This is the lower deck of a folding quadcopter; all else bolts to it. Positions are in mm from its centre.
- Four arms on the diagonals, each in two clamps. Clamp feet are 14.5 long and 41 wide, starting 88 and 129 out. Each takes four M3 screws from below, 3.5 and 11 from its inner face, 17.5 either side of the diagonal.
- M3 standoffs at (±34.5, ±34.5), (±27.5, ±104.5), (±104.5, ±27.5).
- Landing gear, M3: (±109.5, ±40.5), (±89.5, ±28.25), (±89.5, ±52.75).
- Flight controller: 3 mm holes, 45 × 45, and one in the middle.
- Power board: M2.5 on 65 × 45 around (0, −70.5); two XT90 plugs hang through at x = ±15.25.
- Ways through: leads, 20 × 10 at (0, 85); wires, 9 mm at (±50, ±65.5); hoses, 10 mm at (±103, −63.5). Aerial: M3 at (106, −52).
- Each arm lifts 51 N, 577.5 out. A 2 mm deck 37 above shares the bending. Payload: 49 N.
- Outdoor use; 200 a year.

The plate must be stiff and light, and every interface is a hole in one plane, so it is a flat sheet: 2.5 mm carbon/epoxy, drilled and routed in one set-up. With the deck above, the root moment becomes a pull in one sheet and a push in the other. From the inner clamp's inner face, where the sheets bear it alone, that is 51 N × 489.5 mm / 39.25 mm, about 640 N, which suits thin sheet.

On a plain 226 mm square the clamps' outer corners would overhang: they lie (143.5 + 20.5) / √2 = 116 mm from the centre lines, the edge only 113 mm. So I widen each corner into lobes and cut it square to the arm at 144 mm.

M3 holes are 3.4 mm, which lets eight screws per arm find their threads. Two 13 × 24 mm windows pass the plugs. Outline corners are rounded at 4 mm and window corners at 1.5 mm. Six triangular windows, a lead slot and several wire and hose holes complete the cut.

The part in build123d (millimetres):

```python
"""Centre plate."""

from math import cos, radians, sin
from build123d import *

M3_CLEAR, M2_5_CLEAR = 3.4, 2.9
TUBE_START = 88  # from the middle of the frame
ARM_ANGLES = (45, 135, 225, 315)
PLATE_T = 2.5
PLATE_HALF = 113
BULGE_OUT, BULGE_TOP, BULGE_FOOT = 116, 23.5, 29.5  # in the middle of each edge
LOBE_FOOT, LOBE_TIP = 74, (85, 119)  # beside each arm
PLATE_CORNER_R, WINDOW_R = 4, 1.5
TRIANGLE_SIDE, TRIANGLE_BASE, TRIANGLE_HEIGHT, TRIANGLE_HOLLOW = 15, 28.5, 18.5, 0.8
TRIANGLE_FRONT_START, TRIANGLE_SIDE_START = 37.5, 34.5
LEAD_SLOT, LEAD_SLOT_Y = (20, 10), 85
WIRE_HOLE_D, WIRE_HOLE_PITCH = 9, (100, 131)
HOSE_HOLE_D, HOSE_HOLE_AT = 10, (103, -63.5)
AERIAL_HOLE_AT = (106, -52)
CONTROLLER_HOLE_D, CONTROLLER_PITCH = 3, 45  # 45 x 45 flight controller pattern
LEG_Y, LEG_OUTER_X, LEG_INNER_X, LEG_PITCH = 40.5, 109.5, 89.5, 24.5  # the landing gear's holes
PLUG_WINDOW = (13, 24)  # passes an XT90 plug
STANDOFF_SQUARE, STANDOFF_EDGE, STANDOFF_PAIR = 69, 104.5, 55
BOARD_Y = -70.5
BOARD_HOLE_PITCH = (65, 45)
PLUG_PITCH = (30.5, 11)
CLAMP_BAND, CLAMP_GAP = 7, 0.5
CLAMP_L = 2 * CLAMP_BAND + CLAMP_GAP
CLAMP_HOLE_PITCH = 35
CLAMP_ROWS = (CLAMP_BAND / 2, CLAMP_L - CLAMP_BAND / 2)
CLAMP_PITCH = 41
CLAMP_STARTS = (TUBE_START, TUBE_START + CLAMP_PITCH)


def turned(point, angle):
    c, s = cos(radians(angle)), sin(radians(angle))
    return point[0] * c - point[1] * s, point[0] * s + point[1] * c


def both_sides(points):
    return [(x, side * y) for x, y in points for side in (1, -1)]


def corners(pitch, y=0):
    return [(a * pitch[0] / 2, y + b * pitch[1] / 2) for a, b in ((1, 1), (-1, 1), (-1, -1), (1, -1))]


CLAMP_HOLES = both_sides([(x, CLAMP_HOLE_PITCH / 2) for x in CLAMP_ROWS])
PLATE_CLAMP_HOLES = [turned((start + x, y), a) for a in ARM_ANGLES for start in CLAMP_STARTS for x, y in CLAMP_HOLES]
STANDOFFS = corners((STANDOFF_SQUARE, STANDOFF_SQUARE)) + corners((STANDOFF_PAIR, 2 * STANDOFF_EDGE)) + corners((2 * STANDOFF_EDGE, STANDOFF_PAIR))
LEG_OUTER_HOLES = corners((2 * LEG_OUTER_X, 2 * LEG_Y))
LEG_INNER_HOLES = corners((2 * LEG_INNER_X, 2 * LEG_Y - LEG_PITCH)) + corners((2 * LEG_INNER_X, 2 * LEG_Y + LEG_PITCH))
PLATE_M3_HOLES = PLATE_CLAMP_HOLES + STANDOFFS + LEG_OUTER_HOLES + LEG_INNER_HOLES + [AERIAL_HOLE_AT]
BOARD_SCREWS = corners(BOARD_HOLE_PITCH, BOARD_Y)
CONTROLLER_HOLES = corners((CONTROLLER_PITCH, CONTROLLER_PITCH)) + [(0, 0)]


def plate_outline():
    half_edge = [(BULGE_TOP, BULGE_OUT), (BULGE_FOOT, PLATE_HALF), (LOBE_FOOT, PLATE_HALF), LOBE_TIP]
    edge = half_edge[::-1] + [(-x, y) for x, y in half_edge]
    with BuildSketch() as outline:
        Polygon(*[turned(p, a) for a in (0, 90, 180, 270) for p in edge], align=None)
        fillet(outline.vertices(), PLATE_CORNER_R)
    return outline.sketch


def triangle_window(start):
    """Along x from its tip; the side that faces the standoff is hollow."""
    tip, apex = (start, TRIANGLE_SIDE), (start + TRIANGLE_HEIGHT, TRIANGLE_SIDE + TRIANGLE_HEIGHT)
    with BuildSketch(mode=Mode.PRIVATE) as window:
        with BuildLine():
            Polyline(tip, (start + TRIANGLE_BASE, TRIANGLE_SIDE), apex)
            SagittaArc(apex, tip, TRIANGLE_HOLLOW)
        make_face()
    return window.sketch


def plate_windows():
    side, front = triangle_window(TRIANGLE_SIDE_START), triangle_window(TRIANGLE_FRONT_START)
    with BuildSketch() as windows:
        add([side, side.mirror(Plane.XZ), Rot(0, 0, 90) * front.mirror(Plane.XZ)])
        with Locations((PLUG_PITCH[0] / 2, BOARD_Y)):
            Rectangle(*PLUG_WINDOW)
        mirror(about=Plane.YZ)
        with Locations((0, LEAD_SLOT_Y)):
            Rectangle(*LEAD_SLOT)
        fillet(windows.vertices(), WINDOW_R)
        with Locations(*corners(WIRE_HOLE_PITCH)):
            Circle(WIRE_HOLE_D / 2)
        with Locations(HOSE_HOLE_AT, (-HOSE_HOLE_AT[0], HOSE_HOLE_AT[1])):
            Circle(HOSE_HOLE_D / 2)
    return windows.sketch


with BuildPart() as plate:
    extrude(plate_outline(), PLATE_T, dir=(0, 0, 1))
    extrude(plate_windows(), PLATE_T, dir=(0, 0, 1), mode=Mode.SUBTRACT)
    for holes, d in ((PLATE_M3_HOLES, M3_CLEAR), (BOARD_SCREWS, M2_5_CLEAR), (CONTROLLER_HOLES, CONTROLLER_HOLE_D)):
        with Locations(*holes):
            Hole(d / 2)

result = plate.part
```
